A prosthetic hand plugs into a turning wrist rotor, and this ring locks it there. Lengths run from the wrist ring's front rim toward the hand; angles run from the thumb side toward the back of the hand.

The rotor's head is 31.9 mm across, with a shoulder at -1.25 mm. The hand's glove begins at +7 mm. The wrist ring's recess is 45 mm across.

Six 4 mm balls at +3.8 mm, from 30° in 60° steps, lock the plug while their outsides stay at 16 mm radius. They free it when they can move out 1 mm. A 20° turn by hand, toward smaller angles, releases them. An M3 screw at +1.3 mm, 190°, runs in the rotor's slot and ends the turn.

A 3 mm thick catch rocks on a 2 mm pin at 20.1 mm radius, +3.3 mm, 100°. Its tooth reaches the rotor at 72°. A 2.8 mm spring lifts its tail, 8.7 mm to the other side. Pull on the hand: 15 N. We need 25 a year.

The ring has to hold six balls in, let them out after 20°, and house a catch. It is nearly all round, so it is turned from aluminium 6061 and knurled for grip. The 32 mm bore runs on the rotor with 0.1 mm of play and holds the balls at 16 mm radius. The outside is 44.4 mm, which leaves 0.3 mm all round in the recess.

Six round reliefs, 5.2 mm across, are milled from the hand's end, 20° on from the balls. They reach 17.3 mm radius, so each ball can move 1.3 mm where it needs 1 mm.

The catch lies in a 3.3 mm wide slot with its floor at 17.9 mm. A window goes on through to the rotor for the tooth, and a 3 mm pocket seats the spring. The slot leaves walls of 2.9 and 1.9 mm at its sides, which carry the pin. The thread for the stop screw goes right through the wall. At 15 N over six balls, strength is no concern.

CAD program (CadQuery, mm):

```python
"""Lock collar. It is finely knurled, and turns by hand between two stops, but only while the catch is pressed."""

import math
import cadquery as cq

SMALL_CORNER = 1.3
ROTOR_D = 32
COLLAR_D = 44.4
COLLAR_X = (-1.2, 6.8)
COLLAR_TURN = 20
BALLS = 6
RELIEF_BACK = 1.5
KEY_ANGLE = 180
DOG_X = 1.3
CATCH_X = 3.3
CATCH_ANGLE = 100
CATCH_SLOT = 3.3
CATCH_PIN_R = 20.1
CATCH_FLOOR = 17.9
CATCH_WINDOW = (5, 11.8)
WINDOW_FLOOR = 13.2
CATCH_SPRING_AT, CATCH_SPRING_SEAT, CATCH_SPRING_HOLE = -8.7, 15.3, 3


def polar(r, angle):
    return r * math.cos(math.radians(angle)), r * math.sin(math.radians(angle))


def radial(x, angle, r):
    """A workplane at r from the x axis, turned from +y toward +z, with its z pointing outward and its x along the tangent."""
    return cq.Workplane(cq.Plane(origin=(x, *polar(r, angle)), xDir=(0, *polar(1, angle - 90)), normal=(0, *polar(1, angle))))


BALL_ANGLES = [30 + 360 * k / BALLS for k in range(BALLS)]


def collar_profile():
    (x0, x1), out, bore = COLLAR_X, COLLAR_D / 2, ROTOR_D / 2
    return [(x1, bore + 0.4), (x1, out - 0.4), (x1 - 0.4, out), (x0 + 0.4, out), (x0, out - 0.4), (x0, bore + 0.4), (x0 + 0.4, bore), (x1 - 0.4, bore)]


RELIEF_D, RELIEF_R, RELIEF_ANGLES = 5.2, ROTOR_D / 2 - 1.3, [a + COLLAR_TURN for a in BALL_ANGLES]
DOG_ANGLE = KEY_ANGLE + COLLAR_TURN / 2

collar = cq.Workplane("XY").polyline(collar_profile()).close().revolve(360, (0, 0, 0), (1, 0, 0))

# turned to its other stop, the collar lets the balls out into these
reliefs = (
    cq.Workplane("YZ", origin=(RELIEF_BACK, 0, 0))
    .pushPoints([polar(RELIEF_R, a) for a in RELIEF_ANGLES])
    .circle(RELIEF_D / 2)
    .extrude(10)
)
collar = collar.cut(reliefs)

collar = collar.cut(radial(DOG_X, DOG_ANGLE, COLLAR_D / 2).circle(1.5).extrude(-8))  # M3

# for the catch, its tooth and its spring
slot = radial(CATCH_X, CATCH_ANGLE, CATCH_FLOOR).rect(40, CATCH_SLOT).extrude(10)
window = (
    radial(CATCH_X, CATCH_ANGLE, WINDOW_FLOOR)
    .center(sum(CATCH_WINDOW) / 2, 0)
    .placeSketch(cq.Sketch().rect(CATCH_WINDOW[1] - CATCH_WINDOW[0], CATCH_SLOT).vertices().fillet(SMALL_CORNER))
    .extrude(10)
)
spring_hole = (
    radial(CATCH_X, CATCH_ANGLE, CATCH_SPRING_SEAT)
    .center(CATCH_SPRING_AT, 0)
    .circle(CATCH_SPRING_HOLE / 2)
    .extrude(10)
)
collar = collar.cut(slot).cut(window).cut(spring_hole)

pin = (
    cq.Workplane("YZ", origin=(CATCH_X, 0, 0))
    .center(*polar(CATCH_PIN_R, CATCH_ANGLE))
    .circle(1)
    .extrude(10, both=True)
)
collar = collar.cut(pin)

result = collar
```
